A reusable shipper for one taped 150 mm wafer needs 30,000 hinged covers a year that keep dust out, drain static, swing open by 110° and stay shut when a shock pulls with 52 N. In mm from the bench and the wafer's centre, the base has a flange at 0.85, running 125 back and 226 wide there, and a square rim 231 wide at the flange, 229.3 at 4.2, leaning in by 1.5° to 12.6, with corner arcs centred 97 off both centre lines and grooves of 2 radius at 9.7 height, 154.2 out on the diagonals. Inside lie a steel ring, 97 to 114 in diagonal radius, top at 8.5, to be pressed with over 1.1 N, and the wafer at 8.1, needing 5 of free height; the next shipper brings 25 N onto corner seats at 20.85, 104 to 109 off centre, its floor at 19.85.

The inside must fit the rim and the ring, so PP ESD sheet of 1.0 mm is vacuum formed over a raised tool that sets that face. PP also takes the repeated fold of a hinge.

- **Skirt:** it is 229 mm wide where the upper tier starts, so the rim presses on it by about 0.13 mm a side against dust. A bead in each corner snaps into its groove; the holding force needs a test.
- **Ribs:** four arcs at a radius of 106.5 mm reach down to 8.1 mm and press the ring by 0.4 mm.
- **Headroom:** the deck's underside is at 13.3 mm. A disc raised by 2 mm leaves 7.2 mm over the wafer.
- **Bosses:** L-shaped corners rise to 20.85 mm, close to the skirt, which carries the stack. Ridges between them stop 1.0 mm below the floor above.
- **Hinge:** the tail folds under to a 5 mm lap on the flange, welded there before the fold is made. Its web, 0.25 mm thick at a mean radius of 1.85 mm, strains by 0.125 / 1.85 = 6.8%.

CAD program (CadQuery, mm):

```python
"""Lid."""

import math

import cadquery as cq

WALL = 0.85  # the sheet after drawing, taken as even
BLEND, DRAFT = 1, 5  # of the formed edges and walls
PLATE, PLATE_T = 330, 15  # the plate that the form stands on, with a margin of 50 for the sheet to draw from
WIDTH, FRONT, REAR = 250, 131, 117.5
FRONT_R, REAR_R, NECK_R = 15, 9, 2.5
NOTCH_R = 10
LID_NOTCH_X = 94
HINGE_L, TAIL_Y, TAIL_W, TAIL_H, FOLD_Y = 226, 119.5, 18, 3.1, 125
WEB = 0.25
LAP = 5
FOLD_R = (TAIL_H + WALL) / 2
FOLD_Z = WALL + FOLD_R
MOUTH, SKIRT, CORNER_AT = 232, 229, 97  # skirt, bosses and the base's rim share their corners' centres
STEP_Z = 3.5
DECK_Z = 13.3
MOUTH_DRAFT, SKIRT_DRAFT = 3, 1.5
LEAD_R = 1.5  # the skirt's mouth and the rim's top lead each other on
SNAP_Z, SNAP_R, SNAP_DEPTH = 9.7, 2, 0.6  # the depth counts from the tier's foot
SNAP_BEND, SNAP_ARC = 20, 90  # the bead is flatter than the corner, and so runs out at both ends
DISC_D, DISC_H = 193, 2
RIB_R, RIB_W, RIB_ARC = 106.5, 10, 32
PRELOAD = 0.4  # of the ribs on the thinnest frame; deck and floor are the spring
RIDGE_AT, RIDGE_L, RIDGE_W, RIDGE_Z = 108.5, 98, 7, 18
BOSS_END, BOSS_Z, END_R = 83, 20, 3
FRAME_T = 1.2
FLOOR_Z = 7.3  # leaves 7 of headroom over a taped wafer


def outline(notch_x, back=FOLD_Y):
    """Trim block of a flange, with two thumb notches in front and the hinge's neck behind."""
    height = 2 * DECK_Z
    return (
        cq.Workplane()
        .moveTo(0, (REAR - FRONT) / 2)
        .rect(WIDTH, FRONT + REAR)
        .extrude(height)
        .edges("|Z and <Y")
        .fillet(FRONT_R)
        .edges("|Z and >Y")
        .fillet(REAR_R)
        .union(cq.Workplane().moveTo(0, back / 2).rect(HINGE_L, back).extrude(height))
        .edges("|Z")
        .filter(lambda e: abs(e.Center().y - REAR) < 1 and abs(e.Center().x) < HINGE_L / 2 + 1)
        .fillet(NECK_R)
        .cut(cq.Workplane().pushPoints([(-notch_x, -FRONT), (notch_x, -FRONT)]).circle(NOTCH_R).extrude(height))
    )


def around(tool, start=0):
    """Four copies of a tool, a quarter turn apart."""
    copies = [tool.val().rotate((0, 0, 0), (0, 0, 1), start + turn) for turn in (0, 90, 180, 270)]
    return cq.Workplane(obj=cq.Compound.makeCompound(copies))


def tier(size, z, height, taper):
    """A square tier with rounded corners."""
    return (
        cq.Workplane(origin=(0, 0, z))
        .sketch()
        .rect(size, size)
        .vertices()
        .fillet(size / 2 - CORNER_AT)
        .finalize()
        .extrude(height, taper=taper)
    )


def plug(lower, upper, top_z):
    """The two-tier block on its plate, from which the lid's form starts."""
    shoulder = lower - 2 * (STEP_Z - WALL) * math.tan(math.radians(MOUTH_DRAFT))
    shoulder_h = (shoulder - upper) / 2
    skirt_z = STEP_Z + shoulder_h
    block = (
        cq.Workplane(origin=(0, 0, WALL - PLATE_T))
        .box(PLATE, PLATE, PLATE_T, centered=(True, True, False))
        .union(tier(lower, WALL, STEP_Z - WALL, MOUTH_DRAFT))
        .union(tier(shoulder, STEP_Z, shoulder_h, 45))
        .union(tier(upper, skirt_z, top_z - skirt_z, SKIRT_DRAFT))
    )
    # Corner snaps
    corner = math.hypot(CORNER_AT, CORNER_AT) + upper / 2 - CORNER_AT
    bead = (
        cq.Workplane("XZ")
        .moveTo(SNAP_BEND + SNAP_R, SNAP_Z)
        .circle(SNAP_R)
        .revolve(SNAP_ARC, (0, 0, 0), (0, 1, 0))
        .rotate((0, 0, 0), (0, 0, 1), -SNAP_ARC / 2)
        .translate((corner - SNAP_DEPTH - SNAP_BEND, 0, 0))
    )
    return block.cut(around(bead, 45))


def formed_edges(form):
    """All level edges but the plate's own."""
    return form.edges().filter(
        lambda e: e.BoundingBox().zlen < 0.01 and max(abs(e.Center().x), abs(e.Center().y)) < PLATE / 2 - 1
    )


def at_mouth(edge):
    """Whether a formed edge is at the foot of the skirt."""
    return edge.Center().z < WALL + 0.01 and edge.Center().y < REAR


def lid_form():
    """The solid on which the inside of the lid lies."""
    deck = cq.Workplane(origin=(0, 0, DECK_Z))
    # Headroom over the wafer
    disc = deck.circle(DISC_D / 2).extrude(DISC_H, taper=DRAFT)
    # Ridges, which stiffen the deck
    ridge = (
        cq.Workplane(origin=(RIDGE_AT, 0, DECK_Z))
        .sketch()
        .rect(RIDGE_W, RIDGE_L)
        .vertices()
        .fillet(END_R)
        .finalize()
        .extrude(RIDGE_Z - DECK_Z, taper=DRAFT)
    )
    # Stacking bosses, in line with the ridges
    inner, outer = RIDGE_AT - RIDGE_W / 2, RIDGE_AT + RIDGE_W / 2
    boss = (
        cq.Workplane(origin=(0, 0, DECK_Z))
        .moveTo(BOSS_END + END_R, inner)
        .lineTo(CORNER_AT, inner)
        .tangentArcPoint((inner, CORNER_AT), relative=False)
        .lineTo(inner, BOSS_END + END_R)
        .tangentArcPoint((inner + END_R, BOSS_END), relative=False)
        .lineTo(outer - END_R, BOSS_END)
        .tangentArcPoint((outer, BOSS_END + END_R), relative=False)
        .lineTo(outer, CORNER_AT)
        .tangentArcPoint((CORNER_AT, outer), relative=False)
        .lineTo(BOSS_END + END_R, outer)
        .tangentArcPoint((BOSS_END, outer - END_R), relative=False)
        .lineTo(BOSS_END, inner + END_R)
        .tangentArcPoint((BOSS_END + END_R, inner), relative=False)
        .close()
        .extrude(BOSS_Z - DECK_Z, taper=DRAFT)
    )
    # Arc ribs, which press on the frame
    near, far = RIB_R - RIB_W / 2, RIB_R + RIB_W / 2
    c, s = math.cos(math.radians(RIB_ARC / 2)), math.sin(math.radians(RIB_ARC / 2))
    rib = (
        cq.Workplane(origin=(0, 0, DECK_Z))
        .moveTo(near * c, -near * s)
        .threePointArc((near, 0), (near * c, near * s))
        .tangentArcPoint((far * c, far * s), relative=False)
        .threePointArc((far, 0), (far * c, -far * s))
        .tangentArcPoint((near * c, -near * s), relative=False)
        .close()
        .extrude(FLOOR_Z + FRAME_T - PRELOAD - DECK_Z, taper=DRAFT)
    )
    # Step for the hinge's tail
    step = (
        cq.Workplane(origin=(0, TAIL_Y + TAIL_W / 2, WALL))
        .slot2D(WIDTH, TAIL_W)
        .extrude(TAIL_H, taper=DRAFT)
    )
    form = (
        plug(MOUTH, SKIRT, DECK_Z)
        .union(disc)
        .union(around(ridge))
        .union(around(boss))
        .cut(around(rib, 45))
        .union(step)
    )
    form = formed_edges(form).filter(lambda e: not at_mouth(e)).fillet(BLEND)
    return formed_edges(form).filter(at_mouth).fillet(LEAD_R)


def formed_lid(back):
    """The lid as it is trimmed, with its tail still flat."""
    return lid_form().solids().shell(WALL).intersect(outline(LID_NOTCH_X, back))


# The tail, folded under into the lap
fold = (
    cq.Workplane("YZ")
    .moveTo(FOLD_Y - LAP, WALL)
    .lineTo(FOLD_Y, WALL)
    .threePointArc((FOLD_Y + FOLD_R, FOLD_Z), (FOLD_Y, FOLD_Z + FOLD_R))
    .lineTo(FOLD_Y, 2 * WALL)
    .lineTo(FOLD_Y - LAP, 2 * WALL)
    .close()
    .extrude(HINGE_L / 2, both=True)
)
# Coined web
web = cq.Workplane("YZ").moveTo(FOLD_Y, FOLD_Z).circle(FOLD_R - WEB).extrude(WIDTH / 2, both=True)

result = formed_lid(FOLD_Y).union(fold).cut(web)
```
